Between the left and right legs of a spraying drone runs a bar that ties them together and carries the tanks.

1. Datum: mid-length. Bonded sockets of 20.3 mm bore hold the ends; their floors are 231.5 mm out and their mouths 197.5 mm out.
2. A horizontal M4 bolt crosses each socket 212.5 mm out.
3. Vertical M5 bolts hold the plastic tank at -120 and +100 mm. The tank's bolt spacing varies by about 1 mm from moulding and another 2 mm from -20 to 50 °C.
4. In a 3 g landing each tank bolt presses down with 400 N, while the legs pull the bar with 1.9 kN.
5. Leaking farm chemicals will reach it.
6. 200 a year.

The sockets fix a 20 mm tube; its wall is mine to choose. I take 2 mm in 6061-T6, sawn to 462 mm so that it reaches both socket floors with 0.5 mm to spare.

The weakest place is the tank bolt at +100 mm, since its hole cuts the top and bottom of the tube. Taken as simply supported at the socket mouths, the bar bends there with 37 N m. The section left has a modulus of 300 mm³, so bending gives 123 MPa and the pull adds about 21, against 240 MPa yield.

One tank bolt has a round 5.5 mm hole and locates the tank. The other has a 12 × 5.5 mm slot along the bar, which lets its 5 mm bolt shift about 3.5 mm either way. Each end has a 4.5 mm cross hole, 18.5 mm in. The bar is anodised.

The part in build123d (millimetres):

```python
"""Crossbar. It runs along z from one end, so the brief's datum, mid-length, lies at z = 231; x is vertical on the drone."""

import math
from build123d import *

CLEAR = {3: 3.4, 4: 4.5, 5: 5.5, 6: 6.6, 8: 9}
LEG_LEAN = 20
SKID_X = 442
FOAM_D = 42
SKID_Z = FOAM_D / 2
LEAN = math.radians(LEG_LEAN)
BAR_D = 20
BAR_WALL = 2
BAR_Z = 528
BAR_SEAT = 26
BAR_BOLT = 45
BAR_UP = (BAR_Z - SKID_Z) / math.cos(LEAN)  # along the leg
BAR_X = SKID_X - BAR_UP * math.sin(LEAN)
BAR_L = 2 * math.floor(BAR_X - BAR_SEAT)
TANK_BOLTS_X = (-120, 100)
TANK_SLOT = 12
LOW = (Align.CENTER, Align.CENTER, Align.MIN)
EAST = (1, 0, 0)
NORTH = (0, 1, 0)


def aim(at, along):
    """A place whose z points along the given way."""
    return Plane(origin=at, z_dir=along).location


def peg(at, along, d, length, mode=Mode.ADD):
    with Locations(aim(at, along)):
        Cylinder(d / 2, length, align=LOW, mode=mode)


def bore(at, along, d, depth):
    peg(at, along, d, depth, Mode.SUBTRACT)


def tube(d, wall, length, holes=()):
    """A tube along z from 0, with cross holes (z, way, d) through both walls."""
    with BuildPart() as piece:
        with BuildSketch():
            Circle(d / 2)
            Circle(d / 2 - wall, mode=Mode.SUBTRACT)
        extrude(amount=length)
        for z, way, hole in holes:
            bore(Vector(0, 0, z) - Vector(way) * d, way, hole, 2 * d)
    return piece.part


BAR_HOLES = [*[(BAR_L / 2 + s * (BAR_X - BAR_BOLT), NORTH, CLEAR[4]) for s in (-1, 1)], (BAR_L / 2 + TANK_BOLTS_X[0], EAST, CLEAR[5])]
BAR_SLOT_AT = BAR_L / 2 + TANK_BOLTS_X[1]

blank = tube(BAR_D, BAR_WALL, BAR_L, BAR_HOLES)
with BuildPart() as bar:
    add(blank)
    with BuildSketch(Plane.YZ), Locations((0, BAR_SLOT_AT)):
        SlotOverall(TANK_SLOT, CLEAR[5], rotation=90)
    extrude(amount=BAR_D, both=True, mode=Mode.SUBTRACT)

result = bar.part
```
